A robot's screwdriver picks up M1.4 × 3 screws, head 2 mm across and 0.6 high, by a vacuum of 0.6 bar. This part holds the whole screw straight under the bit, lands on the phone, and slides back 4 mm while the screw goes home. Heights count up from the lower face of the tool's nose. A brass bush, bore 4, guides it from −4 to +6. Above the bush the nose is bored 5.5 up to +26, where it narrows in a cone to 3.2 at +26.4. The bit's blade is 1.4 mm thick, with its tip at −8.5, 0.4 deep in the screw's cross recess. A spring, 4.2 inside and 5 outside, pushes the part down with 2.3 N from +8. Air is drawn off through the nose's side at +22. 300 are needed yearly.

The bore does two jobs: it guides the screw head and carries the air past the blade. At 2.05 mm it leaves the head 0.05 of play and a gap of 0.3 round the 1.4 mm blade. The mouth lies at −12, so a screw on the bit ends 0.3 mm inside it. A small chamfer in the mouth leads the head in.

Outside, 3.94 mm slides in the 4 mm bush. A collar of 5.2 rests on the bush's upper end at +6 and carries the spring at +8. Above it the tube drops to 3.8 to clear the coils, and ends at +22.4, so it meets the narrowing after its 4 mm.

The vacuum lifts with 0.06 × π/4 × 4² = 0.75 N at most, and the 2.3 N spring keeps the sleeve down.

I turn it from 303 stainless, which machines well and doesn't rust on phones. The bore is 17 diameters long, so it is drilled from both ends.

The model, in CadQuery:

```python
"""Suction sleeve. The nose's lower face, from which the brief counts heights, lies at z = -114."""

import cadquery as cq

MOUTH = -126
SUCTION_SLEEVE = ([(3.94, MOUTH), (3.94, -108), (5.2, -108), (5.2, -106), (3.8, -106), (3.8, -91.6)], [(2.05, MOUTH), (2.05, -91.6)])

# The outside and the inside of a turned piece, (diameter, z) from its lower end up
outside, inside = SUCTION_SLEEVE

result = (
    cq.Workplane("XZ")
    .polyline([(d / 2, z) for d, z in outside + inside[::-1]])
    .close()
    .revolve(360, (0, 0), (0, 1))
    # lead-ins at both ends, outside and in the bore
    .faces("<Z or >Z")
    .edges()
    .chamfer(0.3)
    # collar
    .edges(cq.selectors.RadiusNthSelector(-1))
    .chamfer(0.2)
)
```
